A drive wheel is held on its shaft by a single M8 screw tightened to 22 kN. I need the piece between the screw's head and the wheel.

The head is 13 mm across. The wheel's hub has a 20 mm bore with a 0.3 mm chamfer, and its flat seat lies at the bottom of a round recess, 28 mm in diameter and 8 mm deep. The shaft's end stays 0.5 mm below that seat, so nothing supports the middle. The piece must not sink onto the shaft, or the wheel loses its clamp.

It comes off at each tyre change and goes back on. Indoor use, 300 a year.

The screw pushes at the middle while the hub supports only the rim, so this washer is a small plate in bending.

The mean radius of the head's contact is 5.65 mm and that of the seat 11.65 mm. Across a diameter the moment is 22,000/π × 6 = 42 N m. At 6 mm thick, with a 27 mm outside, an 8.4 mm bore and all edges chamfered, the section modulus is 108 mm³ and the stress about 390 MPa. At 4 mm it would be near 880 MPa, more than this steel bears in its tempered state.

So it is 6 mm of 42CrMo4, turned from bar already tempered to 30 HRC, faced on both sides and blackened. No heat treatment follows that could warp it.

The 27 mm outside drops into the 28 mm recess with 0.5 mm all round. Both outer edges have 0.5 mm chamfers, so either face can go down.

The fillet under an M8 head reaches up to 9.2 mm in diameter, 0.4 mm a side more than the bore, so on a sharp edge the head would not sit flat. Both edges of the bore therefore have 0.6 mm chamfers, which open them to 9.6 mm. The 0.2 mm a side beyond the fillet covers the screw's play in the bore.

CAD program (build123d, mm):

```python
"""Wheel washer."""

from build123d import *

LEAD = 0.5  # lead-in and edge chamfer
BREAK = 0.3  # the same on small pieces
WHEEL_WASHER = (8.4, 27, 6)  # bore, outside, thickness
WHEEL_WASHER_BORE_EDGE = 0.6  # chamfer; clears the fillet under the M8 head, up to 9.2 in diameter


def tube(d, length, edge=BREAK):
    """The profile of one plain diameter, chamfered at both ends."""
    return [(d, 0, edge), (d, length, edge)]


def half_section(outside, inside=None):
    """The section of a turned piece on one side of its Z axis."""
    corners = outside + (inside or [(0, outside[0][1]), (0, outside[-1][1])])[::-1]
    with BuildSketch(Plane.XZ) as section:
        Polygon(*[(d / 2, z) for d, z, *_ in corners], align=None)
        for d, z, *edge in corners:
            if edge and edge[0]:
                corner = section.vertices().sort_by_distance((d / 2, z, 0))[0]
                chamfer(corner, edge[0]) if edge[0] > 0 else fillet(corner, -edge[0])
    return section.sketch


bore, outside, thick = WHEEL_WASHER
with BuildPart() as washer:
    revolve(half_section(tube(outside, thick, LEAD), tube(bore, thick, WHEEL_WASHER_BORE_EDGE)), Axis.Z)

result = washer.part
```
